Last in the drive train of a robot vacuum cleaner's wheel, this gear turns the axle at about 106 rpm in a greased, closed case, and 200,000 are needed a year. It meshes at 14 mm centre distance with a 12-tooth pinion of module 0.7, 25° pressure angle and +0.2 profile shift, and must turn it down by 28:12; the axle passes through as a 6 mm hexagon, and there are 5 mm of height between the case's boss and the cover's bush. A stalled wheel puts 0.5 N m on it.

The ratio fixes 28 teeth, and the 14 mm centre distance fixes a profile shift of -0.2. At 0.5 N m the teeth carry 0.5 / 0.0098 = 51 N.

A face 4.5 mm wide uses nearly all the height. With a form factor of 0.4 the root stress is 51 / (4.5 x 0.7 x 0.4) = 40 MPa, which acetal takes in a stall. Acetal also runs quietly on a plastic pinion with little grease.

The bore is a hexagon with 0.02 mm of play on the axle, so no key or press fit is needed.

A ring-shaped recess 2.5 mm deep leaves a 2 mm web. Rim and hub are then both about 1.5 mm thick at their thinnest, so the moulding cools evenly and the teeth stay round. Teeth and bore lie in the same mould half, which keeps them concentric.

CAD program (CadQuery, mm):

```python
"""Axle gear."""

from math import acos, cos, hypot, pi, radians, sin, tan
import cadquery as cq

DRAFT = 1
AXLE_GEAR = (0.7, 28, -0.2, 25)
WIDE_FACE = 4.5
ROOT_FILLET = 0.3
BACKLASH = 0.08
COLLAR_AF = 6


def teeth(gear, width, gap_first=False):
    """An involute gear, with a tooth on +x, or a gap."""
    module, count, shift, pressure_angle = gear
    angle, pitch = radians(pressure_angle), module * count / 2
    base, root, tip = pitch * cos(angle), pitch - (1.25 - shift) * module, pitch + (0.95 + shift) * module
    thick = (module * (pi / 2 + 2 * shift * tan(angle)) - BACKLASH / 2) / (2 * pitch) + tan(angle) - angle

    def flank(r, s):
        roll = acos(min(base / r, 1))
        half = thick - tan(roll) + roll
        return r * cos(half), s * r * sin(half)

    start = base if base > root + ROOT_FILLET * module else root - 0.02
    middle = (start + 2 * tip) / 3
    x, y = flank(start, 1)
    foot = y * (1 - module / start)  # radial under the base circle
    tooth = (
        cq.Workplane("XY")
        .moveTo(x, -y)
        .threePointArc(flank(middle, -1), flank(tip, -1))
        .lineTo(*flank(tip, 1))
        .threePointArc(flank(middle, 1), (x, y))
        .lineTo(x - module, foot)
        .lineTo(x - module, -foot)
        .close()
        .extrude(width)
    )
    body = cq.Workplane("XY").circle(root).extrude(width)
    for i in range(count):
        body = body.union(tooth.rotate((0, 0, 0), (0, 0, 1), 360 / count * i))
    body = (
        body.edges("|Z")
        .filter(lambda e: abs(hypot(e.Center().x, e.Center().y) - root) < 0.001)
        .fillet(ROOT_FILLET * module)
    )
    return body.rotate((0, 0, 0), (0, 0, 1), 180 / count * gap_first)


collar = (
    cq.Workplane("XY")
    .polygon(6, COLLAR_AF + 0.02, circumscribed=True)
    .extrude(WIDE_FACE)
    .rotate((0, 0, 0), (0, 0, 1), 30)
)

draft = 2.5 * tan(radians(DRAFT))
groove = (
    cq.Workplane("XZ")
    .polyline([
        (5, WIDE_FACE),
        (7.2, WIDE_FACE),
        (7.2 - draft, WIDE_FACE - 2.5),
        (5 + draft, WIDE_FACE - 2.5),
    ])
    .close()
    .revolve(360, (0, 0), (0, 1))
)

result = teeth(AXLE_GEAR, WIDE_FACE, True).cut(collar).cut(groove)
```
